- Makes a hydraulic valve head leak-tight, from spring force alone up to 200 bar.
- Datum: the coupler's mouth face; positions run rearward with the valve shut.
- Valve head, steel: its front cone, 75° to the axis, ends at 26.5 mm diameter, z 41.15. From there a recess undercuts to 25.3 mm at z 43.5, where a flat flange runs out to 28.7 mm. The recess is open outward.
- Seat: the same cone, continuing outward beyond 28.7 mm. Steel meets steel inside 26.5 mm and limits the squeeze.
- The spring shuts the valve with 31 N.
- Fast oil flow passes the open valve and must not pull the seal off.
- Mineral oil up to 100 °C, cold starts at -25 °C.
- The head enters through a 29 mm bore.
- 50,000 a year.

Oil and temperature point to NBR. A loose ring in an open recess could be washed out, so the rubber is moulded and vulcanised straight onto the primed steel. The undercut keys it as well as the bond.

The ring fills the recess out to 28.7 mm, flush with the flange, so it follows the head through the 29 mm bore. Its front starts level with the steel cone at 26.5 mm and rises to a bead from 27.3 to 28.7 mm that stands 0.4 mm proud. A narrow bead lets a small force start the seal. The rubber behind it is about 2.5 mm thick, so it is squeezed some 15% when the steel lands, and no further.

The bead's outer corner is rounded by 0.3 mm. The mould parts behind the rubber, which keeps flash off the bead. It also shuts on the steel cone at 26.5 mm; any flash there must be trimmed off, or it keeps the steel from landing on the seat.

The part in OpenSCAD (millimetres):

```openscad
/* Poppet seal. A solid ring, vulcanised into the poppet's dovetail. Drawn as moulded: the seat squeezes it 15%, until metal meets metal. */

$fn = 96;

EDGE = 0.3;
BALL_Z = 10.7;
PLUG_FACE_Z = BALL_Z + 25.3;  // of a locked plug
FLOOR_Z = PLUG_FACE_Z + 0.5;
// a wide, shallow seat passes the rated flow at a short lift
THROAT_D = 25.4;
SEAT_Z = FLOOR_Z + 4.5;
SEAT_ANGLE = 75;
CONE_D = 26.5;
HEAD_D = 28.7;
// a dovetail keys the rubber
SEAL_ID = 25.3;
SEAL_END_Z = 43.5;
BEAD_D = 27.3;
BEAD_PROUD = 0.4;
BEAD_R = 0.3;

// The point of the valve seat at this diameter, or one that stands so far proud of it.
function seat(d, proud = 0) =
    [d, SEAT_Z + (d - THROAT_D) / 2 / tan(SEAT_ANGLE) - proud];

DOVETAIL = [[SEAL_ID, SEAL_END_Z, EDGE], [HEAD_D, SEAL_END_Z]];

function unit(v) = v / norm(v);

// The arc that rounds corner p between its neighbours a and b, clockwise.
function fillet(a, p, b, radius) =
    let (
        u = unit(a - p),
        v = unit(b - p),
        half = acos(u * v) / 2,
        inward = unit(u + v),
        centre = p + inward * radius / sin(half),
        middle = atan2(-inward[1], -inward[0]),
        steps = ceil($fn / 4)
    )
    [for (i = [0 : steps])
        let (angle = middle + (90 - half) * (1 - 2 * i / steps))
        centre + radius * [cos(angle), sin(angle)]];

// The half section inside a closed, clockwise outline of [diameter, z, fillet radius].
module section(outline) {
    n = len(outline);
    points = [for (c = outline) [c[0] / 2, c[1]]];
    polygon([
        for (i = [0 : n - 1])
            each len(outline[i]) == 3
                ? fillet(points[(i + n - 1) % n], points[i], points[(i + 1) % n], outline[i][2])
                : [points[i]]
    ]);
}

outline = concat(
    [seat(CONE_D)],
    DOVETAIL,
    [concat(seat(HEAD_D, BEAD_PROUD), [BEAD_R]), seat(BEAD_D, BEAD_PROUD)]
);

rotate_extrude()
    section(outline);
```
